Design the upright side member of a mirrored cabinet door's frame. It clamps the door together, covers its edge and is what fingers pull on.

Datum: the door's rear face and its outer side edge, at half height. The door is 657 mm high and 13 mm thick.
- A 0.8 mm steel pan starts 0.8 mm in front of the rear face and 1.5 mm in from the side. It has M3 threads 7.5 mm in, at ±90 and ±270 mm.
- The glass front is 10.6 mm forward and starts 4 mm in. Soft edging on it needs squeezing to 1.6 mm.
- The top and bottom members meet yours on 45 degree seams. Their square outer ends stop 1.45 mm from the side.
- Bumpers and magnet poles touch the pan from 12 mm inward and must reach it.

On the hinge side, leaning on the door pulls each end screw sideways with about 100 N. Wet hands, cleaners; 40,000 a year.

Wet hands and cleaners wear through a coating on an edge, so the member is 304 stainless, 0.8 mm thick. At this length and number it is punched in the strip, roll formed into a channel, cut off and polished.

The rear leg ends 11 mm in, which leaves 1 mm to the bumpers. Stainless 304 is hardly magnetic, so a leg under the poles would hold them off the steel. The front lip ends 9.5 mm in and laps the glass by 5.5 mm. Its inner face at 12.2 mm sets the edging's 1.6 mm.

The front edge is a rounded bead that stands 0.5 mm out from the web. The web's flat part runs on to 0.5 mm from the door's top and bottom and covers the other members' ends, so the corners are closed between the bends.

Four 3.6 mm holes give the M3 screws 0.3 mm of play each way, to set the seams before tightening.

The part in CadQuery (millimetres):

```python
"""Stile. Its web runs on over the ends of the rails and closes the corners.

Drawn lying down: x runs along the door's height from the middle, y inward from its side edge, z forward from its rear face.
"""

import math
import cadquery as cq

DOOR_H = 657
DOOR_T = 13
FRAME_T, FRAME_R = 0.8, 1.2
BEAD, BEAD_LEAN = 0.5, 20  # the round front edge stands out from the web
FRAME_FACE = 9.5
FRAME_LEG = 11  # rear leg, clear of the poles
FRAME_SEAM = 0.15  # each side stops this short of the mitre
FRAME_END = BEAD + FRAME_T + FRAME_SEAM  # from the corner to the square end of the mitre
SCREW_HOLE = 3.6
SCREW_INSET = 7.5
STILE_SCREWS = (-270, -90, 90, 270)


def frame_section():
    """The frame's section, from the rear leg over web and bead to the lip."""
    r, lean = FRAME_R + FRAME_T, math.radians(BEAD_LEAN)
    c, s = math.cos(lean), math.sin(lean)
    # centres of the bends at the nose and between web and bead
    nose_y, nose_z = r, DOOR_T - r
    bend_y = BEAD - FRAME_R
    bend_z = nose_z - (r + FRAME_R - (nose_y - bend_y) * c) / s
    return (
        cq.Workplane("YZ")
        # outside
        .moveTo(FRAME_LEG, 0)
        .lineTo(BEAD + r, 0)
        .tangentArcPoint((BEAD, r), relative=False)
        .lineTo(BEAD, bend_z)
        .tangentArcPoint((bend_y + FRAME_R * c, bend_z + FRAME_R * s), relative=False)
        .lineTo(nose_y - r * c, nose_z - r * s)
        .tangentArcPoint((nose_y, DOOR_T), relative=False)
        .lineTo(FRAME_FACE, DOOR_T)
        # inside
        .lineTo(FRAME_FACE, DOOR_T - FRAME_T)
        .lineTo(nose_y, DOOR_T - FRAME_T)
        .tangentArcPoint((nose_y - FRAME_R * c, nose_z - FRAME_R * s), relative=False)
        .lineTo(bend_y + r * c, bend_z + r * s)
        .tangentArcPoint((BEAD + FRAME_T, bend_z), relative=False)
        .lineTo(BEAD + FRAME_T, r)
        .tangentArcPoint((BEAD + r, FRAME_T), relative=False)
        .lineTo(FRAME_LEG, FRAME_T)
        .close()
    )


length = DOOR_H
holes = STILE_SCREWS
web_end = BEAD

section = frame_section().extrude(length / 2, both=True)
end = length / 2 - FRAME_END
mitre = [(end, -FRAME_T), (end, FRAME_END - FRAME_SEAM), (length / 2 - FRAME_SEAM - FRAME_LEG, FRAME_LEG)]
side = section.intersect(
    cq.Workplane("XY")
    .polyline(mitre + [(-x, y) for x, y in mitre[::-1]])
    .close()
    .extrude(DOOR_T)
)

# the web between its bends
web = section.intersect(
    cq.Workplane("XY", origin=(0, 0, DOOR_T / 2))
    .box(length - 2 * web_end, 2 * FRAME_LEG, DOOR_T - 2 * (FRAME_R + FRAME_T))
)

screws = (
    cq.Workplane("XY")
    .pushPoints([(x, SCREW_INSET) for x in holes])
    .circle(SCREW_HOLE / 2)
    .extrude(FRAME_T)
)

result = side.union(web).cut(screws)
```
